Every tool that a user bolts to this robot goes on this part, so its front face must follow ISO 9409-1-50-4-M6: 63 h8 rim, 31.5 H7 recess, four M6 and a 6 H7 pin hole on a 50 mm circle.

Behind it is the output of the last reducer. Taking that face as z = 0, the tool face must lie at z = 12.
- The output is 55 mm across, with a 30 mm centring bore 4 mm deep.
- It has eight M5 threads on a 46 mm circle, 22.5° off the M6.
- A 6 mm dowel hole at radius 22, opposite the pin hole, sets the angle.
- The reducer's fixed case ends at z = -2.

Loads: 35 kg, 110 N m of tilt, and 156 N m of torque at peak, both ways. Tools are changed often. The user needs a visible zero mark. It must meet the one on the reducer's case, which at zero stands 90° clockwise from the pin hole, seen from the front. 1,000 a year.

Twelve millimetres must hold two screw patterns back to back, and the M6 threads will be used for years. That asks for steel: 42CrMo4, turned from tempered bar, so no heat treatment spoils the fits afterwards.

The eight M5 go in from the front, their heads in counterbores 5.5 mm deep. Between each counterbore and its neighbouring M6 thread 1.8 mm of steel remains, which soft aluminium would not bear as well.

Torque passes by friction. At 9.3 kN a screw, 8 × 9,300 × 0.023 × 0.15 gives about 255 N m against 156. The joint face is therefore masked when the part is blackened. The dowel only sets the angle.

A 30 mm spigot, 3 long, centres the flange on the reducer. The recess is 6 mm deep, with a 20 mm hole behind it. The M6 threads run right through, which is easier to tap and clean. A scribed line on the rim is the zero mark.

CAD program (FreeCAD, mm):

```python
"""Tool flange.

Here z = 0 is the tool face and Z points out toward the tool, so the reducer's face, the brief's z = 0, lies at z = -12.
"""

import math
import FreeCAD as App
import Part
from FreeCAD import Vector

LEAD_IN = 0.5
PLAY = 0.03
DOWN, UP = Vector(0, 0, -1), Vector(0, 0, 1)


def polar(radius, angle):
    return Vector(radius * math.cos(math.radians(angle)), radius * math.sin(math.radians(angle)), 0)


def bolt_circle(d, count, start=0.0):
    return [polar(d / 2, start + 360 * k / count) for k in range(count)]


def half_section(profile):
    """The face of a round piece, from (diameter, z) corners."""
    points = [Vector(d / 2, 0, z) for d, z in profile]
    return Part.Face(Part.makePolygon(points + points[:1]))


CLEARANCE = {5: 5.5}
COUNTERBORE = {5: 9.5}
DRILL_POINT = 140
MARK_DEEP = 0.8


def drilled(places, *steps):
    """Holes down from places, with (diameter, depth) steps from the mouth inward."""
    return [Part.makeCylinder(d / 2, depth, place, DOWN) for place in places for d, depth in steps]


def reamed(place, inward, d, depth):
    """A blind hole that ends in a drill point."""
    tip = d / 2 / math.tan(math.radians(DRILL_POINT / 2))
    bore = Part.makeCylinder(d / 2, depth, place, inward)
    return bore.fuse(Part.makeCone(d / 2, 0, tip, place + inward * depth, inward))


REDUCER_FACE = -12
TOOL_RIM, TOOL_RECESS, TOOL_CIRCLE = 63, 31.5, 50
TOOL_DOWEL = Vector(0, TOOL_CIRCLE / 2, 0)
FLANGE_SCREWS = drilled(bolt_circle(46, 8, 22.5), (COUNTERBORE[5], 5.5), (CLEARANCE[5], 13))  # 9.3 kN each (8 N m) on a bare, degreased face, which holds 255 N m
FLANGE_DOWEL_AT = Vector(0, -22, REDUCER_FACE)
GRIPPER_SCREWS = drilled(bolt_circle(TOOL_CIRCLE, 4, 45), (6, 14))
FLANGE_OUT = [(29, -15), (30 - PLAY, -14.5), (30 - PLAY, REDUCER_FACE), (TOOL_RIM, REDUCER_FACE), (TOOL_RIM, -LEAD_IN), (TOOL_RIM - 1, 0)]
FLANGE_BORE = [(20, -15), (20, -6), (TOOL_RECESS, -6), (TOOL_RECESS, -LEAD_IN), (TOOL_RECESS + 1, 0)]
FLANGE_CUTS = [*FLANGE_SCREWS, *GRIPPER_SCREWS, reamed(TOOL_DOWEL, DOWN, 6, 9), reamed(FLANGE_DOWEL_AT, UP, 6, 7)]

# A zero mark: a V groove in the rim. A pair across each joint lines up where its angle is 0.
mark_start, mark_end = REDUCER_FACE - 1, -6
groove = [
    Vector(TOOL_RIM / 2 - MARK_DEEP, 0, mark_start),
    Vector(TOOL_RIM / 2 + 1, MARK_DEEP + 1, mark_start),
    Vector(TOOL_RIM / 2 + 1, -MARK_DEEP - 1, mark_start),
]
FLANGE_MARK = Part.Face(Part.makePolygon(groove + groove[:1])).extrude(Vector(0, 0, mark_end - mark_start))

flange = half_section(FLANGE_OUT + FLANGE_BORE[::-1]).revolve(Vector(0, 0, 0), Vector(0, 0, 1), 360)
for cut in [*FLANGE_CUTS, FLANGE_MARK]:
    flange = flange.cut(cut)

result = flange
Part.show(result)
```
